- The part guides the piston rod of a small air cylinder where it leaves the front cap. The cylinder drives a tape feeder.
- Rod: 4 mm ground stainless, 13.6 mm stroke, five strokes a second, one million cycles between inspections.
- Seat: a 6 mm reamed bore through the 5 mm aluminium cap. Behind the cap lies the cylinder's 12 mm bore, where the piston comes within 4.4 mm of the cap.
- Datum is the cap's front face, on the rod axis. A 1 mm vent hole sits 4.5 mm off the axis and must stay open. Two 5.5 mm screw heads sit 9.5 mm off it. The rod's locknut comes no closer than 9.5 mm.
- The drive link pushes the rod sideways with up to 6 N (0.5 MPa × 113 mm² × 3/28). With the piston as the other support, this puts about 18 N on the guide.
- The space behind the cap is vented, so no seal is needed here.
- Clean, dry air, light grease, some paper dust, 15 to 35 °C.
- 3,000 a year.

A steel rod sliding five times a second needs a different metal around it, and the aluminium cap would wear. The bush is brass C360, turned and drilled in one chucking, so bore and outside run true to each other.

- **Bore:** 4.1 mm on a 4 mm rod. Pressing the bush in closes the bore by up to 0.03 mm, so at least 0.07 mm of play remains.
- **Seat:** 6.03 mm in a 6 mm bore, a press fit that needs no screw or glue. It is 5 mm long and ends flush with the back of the cap.
- **Flange:** 7.5 mm across and 1 mm thick. It stops the bush at the right depth. The vent's edge lies 4 mm from the axis and the flange reaches 3.75 mm, so the vent stays open.
- **Length:** flange and seat give 6 mm of guide. The pressure is 18 / (4 × 6) = 0.75 MPa, which is light for brass.

A small chamfer at the end of the seat leads the bush into the cap.

The part in OpenSCAD (millimetres):

```openscad
// Rod bush.

$fn = 96;

GRIP = 0.03;
CAP_T = 5;
ROD_D = 4;

HOLE_D = ROD_D + 0.1;
BODY_D = 6 + GRIP;
FLANGE_D = 7.5;
FLANGE_T = 1;
CHAMFER = 0.3;

rotate_extrude()
    polygon([
        [HOLE_D / 2, -CAP_T],
        [BODY_D / 2 - CHAMFER, -CAP_T],
        [BODY_D / 2, -CAP_T + CHAMFER],
        [BODY_D / 2, 0],
        [FLANGE_D / 2, 0],
        [FLANGE_D / 2, FLANGE_T - CHAMFER],
        [FLANGE_D / 2 - CHAMFER, FLANGE_T],
        [HOLE_D / 2, FLANGE_T]
    ]);
```
